- Holds a scooter wheel on the driven hub of a small indoor robot and passes the drive torque to the wheel.
- Datum: the wheel core's outer face, z = 0, on the axle; z points outward.
- Wheel core: 23 mm wide at its 46 mm hub, with a 22 mm bearing seat 7 mm deep in the outer face. Six round gaps of 21 mm between the spokes, on a 79 mm circle.
- Driven hub: a 74 mm flange against the core's inner face, z = -23, with three M3 threads, 5 mm deep, on a 66 mm circle, each in line with a spoke gap.
- Torque: 3 N m at peak, both directions, with frequent reversals.
- The wheel must come off from outside with a hand tool.
- Quantity: 40 a year.

The wheel has seats for bearings but nothing made to take torque, so the cap uses the gaps between its spokes. Three lugs fill every second gap with 0.2 mm of play all round. At 3 N m each lug passes 3,000/39.5/3 = 25 N, little for PA12. Powder printing makes disc, lugs and spigot in one piece without a mould.

The lugs are 22.8 mm long, 0.2 mm less than the core's width, so the 4.5 mm disc presses on the core before they touch the flange. Three M3 x 30 screws run through the lugs into the flange, with their heads sunk below the outer face. They go in with medium thread lock, because the plastic under their heads creeps and the reversals would then work them loose; a hex key still undoes them. A 21.6 mm spigot, 6 mm long, centres the cap in the bearing seat.

A 9 mm blind hole lightens each lug and leaves about 3 mm of wall. The lug tips are tapered by 1 mm to find the gaps.

The model, in OpenSCAD:

```openscad
// Hub cap.

$fn = 180;
eps = 0.01;

CLEAR_3 = 3.4;
POST_BORE = 7;
CORE_W = 23;
CORE_SEAT = 22;
SPOKE_GAP = 21;
SPOKE_GAP_PCD = 79;
WHEEL_PCD = 66;
WHEEL_BOLTS = 3;
HUB_FLANGE_D = 74;
HUB_SPIGOT_L = 6;
CAP_T = 4.5;
CAP_PLAY = 0.2;
CHAMFER = 1;

lug_r = SPOKE_GAP / 2 - CAP_PLAY;
lug_l = CORE_W - CAP_PLAY;

// A cylinder on the z axis.
module rod(d, z0, z1) {
    translate([0, 0, z0]) cylinder(d = d, h = z1 - z0);
}

// A rod with a chamfer at its bottom and at its top.
module chamfered_rod(r, z0, z1, bottom = 0, top = 0) {
    rotate_extrude()
        polygon(concat(
            [[0, z0], [r - bottom, z0]],
            bottom > 0 ? [[r, z0 + bottom]] : [],
            [[r, z1 - top]],
            top > 0 ? [[r - top, z1]] : [],
            [[0, z1]]
        ));
}

module ring_of(count, pcd) {
    for (k = [0 : count - 1])
        rotate([0, 0, 360 * k / count]) translate([pcd / 2, 0, 0]) children();
}

// Cuts a clearance hole under a screw's place, and a counterbore over it.
module sunk(clear, sink, grip, above = 30) {
    rod(clear, -grip - 0.1, eps);
    rod(sink, 0, above);
}

// It clamps the wheel to the hub, and drives it by three lugs that fill every second gap between the spokes.
module hub_cap() {
    difference() {
        union() {
            chamfered_rod(HUB_FLANGE_D / 2, 0, CAP_T, top = CHAMFER);
            ring_of(WHEEL_BOLTS, SPOKE_GAP_PCD)
                chamfered_rod(lug_r, -lug_l, CAP_T, bottom = CHAMFER, top = CHAMFER);
            rod(CORE_SEAT - 2 * CAP_PLAY, -HUB_SPIGOT_L, 1);
        }
        rod(CORE_SEAT - 7, -HUB_SPIGOT_L - eps, 0);
        ring_of(WHEEL_BOLTS, SPOKE_GAP_PCD + 6) rod(9, -CORE_W, 0);
        ring_of(WHEEL_BOLTS, WHEEL_PCD)
            translate([0, 0, CAP_T - 2]) sunk(CLEAR_3, POST_BORE, CORE_W + CAP_T);
    }
}

hub_cap();
```
